When the pool robot runs along a wall, four small free wheels at its corners keep the side covers from scraping. Please design that wheel.

It turns on a fixed stainless pin, 3 mm across and upright when the robot stands on the floor. From the pin's axis:
- the cover's dome reaches 13 mm outward, and the wheel must stand proud of it;
- the window in the dome gives 14.7 mm to either side along the robot;
- the two cheeks that carry the pin are 11.1 mm apart.

The robot travels at 0.17 m/s. The worst load comes on land: laid on its side full of water, it puts 100 N on one wheel. Tiles, plaster, chlorine, salt and sun. The wheel must not mark the wall and gets no grease. 400,000 a year.

Proud of a 13 mm dome but inside a 14.7 mm window leaves little choice: the radius is 14 mm. A width of 10 mm leaves about half a millimetre to each cheek.

100 N on 3 × 10 mm of pin is 3.3 MPa. Acetal carries that and slides on wet stainless without grease, so the wheel needs no bush. Plain acetal chalks and turns brittle in the sun, so it must be a black, UV-stabilised grade.

A solid disc would sink and warp as it cools. Both sides are therefore hollowed to a 2.4 mm web in the middle, with a 3 mm rim and a 7.5 mm hub. All walls come out between 2 and 3 mm.

The injection mould parts in the middle plane. The tread is 28 mm there and 0.2 mm smaller at its ends, and the bore is 3.2 mm, opening slightly to both sides. Sixteen shallow ribs, 0.6 mm high, run across the tread in the direction in which the mould opens, so they need no slide.

The model, in CadQuery:

```python
"""Guide wheel."""

import math
import cadquery as cq

FINE_DRAFT = math.tan(math.radians(0.6))  # hub, hollows and bore
GUIDE_D = 28
GUIDE_WIDTH = 10
GUIDE_RIBS = 16
PIN_D = 3


def polar(radius, angle, z=0.0):
    return cq.Vector(radius * math.cos(angle), radius * math.sin(angle), z)


def shrunk(points, inset, z):
    """A polygon of plain points, moved inward."""
    tips = []
    for k, point in enumerate(points):
        before = (point - points[k - 1]).normalized()
        after = (points[(k + 1) % len(points)] - point).normalized()
        inward = cq.Vector(0, 0, 1).cross(before + after).normalized()
        tip = point + inward * (inset / math.cos(before.getAngle(after) / 2))
        tips.append(cq.Vector(tip.x, tip.y, z))
    return cq.Wire.makePolygon(tips, close=True)


half, r = GUIDE_WIDTH / 2, GUIDE_D / 2
tread = [
    polar(radius, 2 * math.pi * (k + f) / GUIDE_RIBS)
    for k in range(GUIDE_RIBS)
    for radius, f in ((r, -0.28), (r, 0.28), (r - 0.6, 0.38), (r - 0.6, 0.62))
]
sections = [shrunk(tread, inset, z) for z, inset in ((-half, 0.1), (0, 0), (half, 0.1))]
wheel = cq.Workplane(obj=cq.Solid.makeLoft(sections, True))

# the hollow between hub and rim, on both sides
floor = 1.2
hollow_r, hub_r = (GUIDE_D - 6) / 2, 7.5 / 2
rise = FINE_DRAFT * (half - floor)
hollow = (
    cq.Workplane("XZ")
    .polyline([(hub_r + rise, floor), (hollow_r, floor), (hollow_r + rise, half), (hub_r, half)])
    .close()
    .revolve(360, (0, 0), (0, 1))
)

# the bore, narrowest in the middle
bore_r = (PIN_D + 0.2) / 2
mouth_r = bore_r + FINE_DRAFT * half
bore = (
    cq.Workplane("XZ")
    .polyline([(0, -half), (mouth_r, -half), (bore_r, 0), (mouth_r, half), (0, half)])
    .close()
    .revolve(360, (0, 0), (0, 1))
)

result = wheel.cut(hollow).cut(hollow.mirror("XY")).cut(bore)
```
